Please design the tyre for a small indoor robot car that steers by turning its two drive wheels at different speeds, often on the spot. The axle must run 32.5 mm above the floor.

Measured from the wheel's middle plane, the rim has a 48 mm barrel and, on each side, a groove for the tyre from 9.2 to 11.8 mm. A rib of 51 mm diameter bounds it inside and a flange of 50 mm outside; the flange ends at 13 mm. The rim is rigid and in one piece. Pupils fit the tyre by hand, without glue.

Each wheel carries 4.3 N at up to 200 rpm and pushes with as much as 2.5 N at stall, on smooth floors and carpet. Inboard, the car's parts begin 16 mm from the middle plane at radii beyond 25 mm. Yearly need: 100,000.

The tyre has to stretch over a one-piece rim and grip a smooth floor, so I press it in natural rubber.

Its beads have a free bore of 46.8 mm. On the 48 mm barrel they stay 2.6 % stretched, which holds them without glue. To get there they pass the 51 mm ribs at 9 % stretch, within reach of a pupil's hands. Each bead is 2.1 mm wide, and the sidewall closes around the flange.

The body is a hollow shell 1.9 mm thick; that also lets it be stripped off the mould's core. Its outside is 65 mm across, for the 32.5 mm axle height, and 27 mm wide, which leaves 2.5 mm inboard.

The crown is part of a sphere, so the tyre touches the floor near its middle plane and scrubs little when the car turns on the spot. The tread has four rows of 24 blocks, 0.7 mm high; the two middle rows form chevrons. Four mould segments draw out sideways to free them.

The part in CadQuery (millimetres):

```python
"""Tyre. A hollow shell with a spherical crown, whose beads are stretched into the rim's seats."""

import math
import cadquery as cq

RIM_D = 50
RIM_W = 26
FLANGE_T = 1.2
BARREL_D, BEAD_RIB_D, BEAD_RIB_Z, BEAD_RIB_T = 48, 51, 8.6, 1.2
TYRE_D, TYRE_W, SIDEWALL_BULGE_R, SIDEWALL_Z, TREAD_H = 65, 27, 27, 13, 0.7
TYRE_WALL, BEAD_GRIP = 1.9, 0.6
BLOCKS, BLOCK_L, BLOCK_SKEW, MIDDLE_ROW, SHOULDER_ROW = 24, 5.4, 3, (0.8, 5.9), (7.4, 12)


def tread_blocks():
    """One pitch of the tread, on +y: a chevron of two blocks between two square shoulder blocks."""
    (near, far), (inner, outer) = MIDDLE_ROW, SHOULDER_ROW
    shell = cq.Workplane("XY").sphere(TYRE_D / 2).cut(cq.Workplane("XY").sphere(TYRE_D / 2 - 2 * TREAD_H))
    return (
        cq.Workplane("XZ")
        .polyline([(-BLOCK_L / 2, near), (BLOCK_L / 2, near), (BLOCK_L / 2 + BLOCK_SKEW, far), (BLOCK_SKEW - BLOCK_L / 2, far)])
        .close()
        .moveTo(BLOCK_SKEW / 4, (inner + outer) / 2)
        .rect(BLOCK_L, outer - inner)
        .extrude(-TYRE_D)
        .mirror("XY", union=True)
        .intersect(shell)
    )


face, crown_r, inner_z = RIM_W / 2, TYRE_D / 2 - TREAD_H, SIDEWALL_Z - TYRE_WALL
lining_r = crown_r - TYRE_WALL
crown_x, lining_x = math.sqrt(crown_r**2 - SIDEWALL_Z**2), math.sqrt(lining_r**2 - inner_z**2)
bead_r, bead_z = BARREL_D / 2 - BEAD_GRIP, BEAD_RIB_Z + BEAD_RIB_T / 2 + 0.3
bead = [(RIM_D / 2, face), (RIM_D / 2, face - FLANGE_T), (bead_r, face - FLANGE_T - 0.2), (bead_r, bead_z),
        (BEAD_RIB_D / 2, bead_z), (BEAD_RIB_D / 2 + 1, inner_z), (lining_x, inner_z)]
tyre = (
    cq.Workplane("XZ")
    .moveTo(crown_x, -SIDEWALL_Z)
    .threePointArc((crown_r, 0), (crown_x, SIDEWALL_Z))
    .threePointArc((SIDEWALL_BULGE_R, TYRE_W / 2), (RIM_D / 2, face))
    .polyline(bead)
    .threePointArc((lining_r, 0), (lining_x, -inner_z))
    .polyline([(x, -z) for x, z in reversed(bead)])
    .threePointArc((SIDEWALL_BULGE_R, -TYRE_W / 2), (crown_x, -SIDEWALL_Z))
    .close()
    .revolve(360, (0, 0, 0), (0, 1, 0))
)
blocks = tread_blocks().val()
tread = cq.Workplane("XY").polarArray(0, 0, 360, BLOCKS).eachpoint(lambda loc: blocks.moved(loc))

result = tyre.union(tread)
```
